A finger guard runs along the snub roller of our conveyor, and each of its ends needs a support. When the roller is shifted to track the belt, the guard must go with it. Places are x/y from the roller's axis.

- Guard: an angle of 2.66 mm sheet, 0.4 kg. Its heel is at 52/−1.3 mm; one leg rises to y = 31.25 mm, the other runs back to x = 35.25 mm.
- Two M10 bolts at 44/−15 and 0/−48 mm shift with the roller. They come from inside, with heads 22.3 mm across and 10 mm square necks, and only their nuts can be reached with a spanner.
- The roller's axle, a hexagon 20.2 mm over its corners, must draw out lengthwise through the support.
- Room: 3.9 mm between the roller's bearing and the frame.
- Make one design for both ends, 600 a year.

The bolts that shift with the roller also carry the support, so the guard follows the roller with no adjustment of its own. A flat plate can do this, and the same blank fits both ends. It is 3.42 mm S235, laser-cut and powder coated, which leaves 0.5 mm beside the roller's bearing.

- **Bolt holes:** 11 mm square. They hold the bolts' necks, so the nuts can be tightened from outside with one spanner.
- **Axle hole:** round, 21 mm. The hexagon's 20.2 mm corners pass in any position, and the axle draws out with the guard in place.
- **Outline:** straight tangents round four centres. The radii are 22 mm at the axle, 13 mm at the bolts, which covers their heads, and 3 mm at the guard's upper corner. The guard's whole end thus lies on the plate, with a rim of at least 2.4 mm outside it for the weld.

The model, in build123d:

```python
"""Snub guard tab. Welded on each end of the guard. It sits on the snub's axle and bolts, so the guard keeps its gaps when the belt is tracked."""

import math
from build123d import *

GA12 = 2.66
GA10 = 3.42
PLATE_CORNER = 3
NIP_GAP = 3.5  # from a nip guard to the belt, and to its pulley or roller
BOLT_HOLE = 11
BELT = 3
SNUB_D = 63.5
SNUB_BOLTS = ((44, -15), (0, -48))
SNUB_BOSS, SNUB_EAR, SNUB_TAB_HOLE = 22, 13, 21  # the tab's radii round axle and bolts, and the diameter of its hole, which passes the axle's corners
SNUB_GUARD_HEEL, SNUB_GUARD_TOP = (52, -GA12 / 2), SNUB_D / 2 - NIP_GAP
SNUB_GUARD_ENDS = SNUB_GUARD_TOP + BELT  # the guard's edge beside the belt: 4.5 at most from the crowned rubber cover of the drive pulley above it, which still passes a strayed belt's lacing


def wrapped(wheels, grow=0):
    """The face inside a band that runs clockwise round wheels (x, y, r); r is negative for a wheel outside the band."""
    wheels = [(Vector(x, y), r + grow) for x, y, r in wheels]
    normals = []
    for (a, ra), (b, rb) in zip(wheels, wheels[1:] + wheels[:1]):
        heading = math.atan2(b.Y - a.Y, b.X - a.X) + math.asin((rb - ra) / (b - a).length)
        normals.append(Vector(-math.sin(heading), math.cos(heading)))
    with BuildSketch() as face:
        with BuildLine():
            for k, (centre, r) in enumerate(wheels):
                before, after, (following, next_r) = normals[k - 1], normals[k], wheels[(k + 1) % len(wheels)]
                TangentArc(centre + before * r, centre + after * r, tangent=(before.Y, -before.X))
                Line(centre + after * r, following + after * next_r)
        make_face()
    return face.sketch


def snub_outline(*more):
    return wrapped([(0, 0, SNUB_BOSS), *more, *[(x, y, SNUB_EAR) for x, y in SNUB_BOLTS]])


with BuildPart() as tab:
    with BuildSketch():
        add(snub_outline((SNUB_GUARD_HEEL[0], SNUB_GUARD_ENDS, PLATE_CORNER)))
        Circle(SNUB_TAB_HOLE / 2, mode=Mode.SUBTRACT)
        with Locations(*SNUB_BOLTS):
            Rectangle(BOLT_HOLE, BOLT_HOLE, mode=Mode.SUBTRACT)
    extrude(amount=GA10 / 2, both=True)

result = tab.part
```
